Rotor blades on our drone swing on their pivots, to find their own line in flight and to fold by hand. We need the washer that lies on each face of a blade's eye: 32 per aircraft, 640,000 a year.

Datum is the pivot axis. A steel bush, 12 mm outside, runs through everything and takes the bolt's clamping and the blade's pull. The blade's eye is glass-filled nylon, 32 mm across, with a ring groove in each face from 21.2 to 24.8 mm across. Against one washer stands a metal boss of 18 mm; on the other presses a disc spring, 25 mm across, with 220 N at its rim. Each gap is 1 mm. The blade swings up to 118 degrees either way, with steady friction and no grease, in dust and rain.

Acetal slides on nylon and metal without grease and takes up little water, so the friction stays steady when it rains. At 640,000 a year the washer is moulded.

It is a plain ring, 1 mm thick to fill the gap. The bore of 12.25 mm turns freely on the bush. The outside is 26 mm, because the spring presses with its 25 mm rim and needs material under it; a ring the size of the boss would miss that rim. On the boss's face, about 140 mm2, 220 N presses with about 1.6 MPa, which acetal bears without creeping noticeably. Under the spring's rim the washer reaches 0.6 mm past the eye's groove; if that land of about 48 mm2 takes all 220 N, it's pressed with about 4.6 MPa, which acetal bears too. Both faces are alike, so it can't be fitted the wrong way round.

The model, in CadQuery:

```python
"""Blade washer."""

import cadquery as cq

WASHER_D, WASHER_T, BUSH_D = 26, 1, 12

result = (
    cq.Workplane("XY")
    .circle(WASHER_D / 2)
    .circle((BUSH_D + 0.25) / 2)
    .extrude(WASHER_T)
)
```
